Two identical poppets, 20,000 a year, shut the supply and relief seats of an air regulator at up to 1.0 MPa, and must take little force to open. With the sealing plane as datum, a bonded rubber ring (15.5 × 9 mm, 1.5 thick) lies behind it and meets a seat of 13.4 mm with supply outside, or of 12 mm with outlet air inside; a 4 mm stem runs through the middle, and its 7 mm clip waits 1.7 mm in front to push the poppet back by 2.3 mm. Behind the plane, a 13 mm guide bore begins at 5.5 mm and ends at 15.2, with a 13 × 1.5 O-ring 3.4 mm inside its mouth, and a 10 mm spring reaches from that floor to 2.7 mm.

A solid disc on the 13.4 mm seat would be held by 141 N at 1.0 MPa. So the poppet has a 12.95 mm skirt that slides in the O-ring, and a 5.4 mm hole that lets outlet air past the stem to its back. Only the difference between seat and skirt still acts: 9 mm², or 9 N, and it pushes the poppet shut. On the 12 mm seat the difference also shuts it.

Everything is round and the skirt must run true, so it is turned from brass C360 bar, skirt first, then the nose.

The nose is 9 mm across and locates the rubber ring. It stands 1.5 mm in front of the sealing plane, 0.2 mm from the clip, which bears on the rim of the hole. The head is 16 mm across and backs the whole ring. The skirt ends 12.4 mm behind the plane, so at full travel 0.5 mm remains to the guide's floor. A 10.4 mm pocket holds the spring.

The model, in FreeCAD:

```python
"""Poppet."""

import FreeCAD as App
import Part
from FreeCAD import Vector

GUIDE_D = 13
RUNNING = 0.05
POPPET_D, POPPET_L, HEAD_L, FACE_T, NOSE_D, NOSE_TIP, NOSE_L = 16, 12.4, 2.7, 1.5, 9, 7, 1.5
SKIRT_D, BALANCE_D, POCKET_D, POCKET_FLOOR = GUIDE_D - RUNNING, 5.4, 10.4, 2.7


def bore(d, depth):
    return Part.makeCylinder(d / 2, depth, Vector(0, 0, POPPET_L - depth))


POPPET_PROFILE = [  # radius and height, from the nose to the end of the skirt
    (NOSE_TIP / 2, -NOSE_L), (NOSE_D / 2, -0.5), (NOSE_D / 2, FACE_T), (POPPET_D / 2, FACE_T), (POPPET_D / 2, HEAD_L),
    (SKIRT_D / 2, HEAD_L), (SKIRT_D / 2, POPPET_L - 0.5), (SKIRT_D / 2 - 0.25, POPPET_L)]

points = [Vector(r, 0, z) for r, z in [(0, -NOSE_L), *POPPET_PROFILE, (0, POPPET_L), (0, -NOSE_L)]]
poppet = Part.Face(Part.makePolygon(points)).revolve(Vector(0, 0, 0), Vector(0, 0, 1), 360)
poppet = poppet.cut(bore(POCKET_D, POPPET_L - POCKET_FLOOR))
poppet = poppet.cut(bore(BALANCE_D, POPPET_L + NOSE_L))  # wider than the stem: outlet pressure reaches the poppet's back

result = poppet.removeSplitter()
Part.show(result)
```
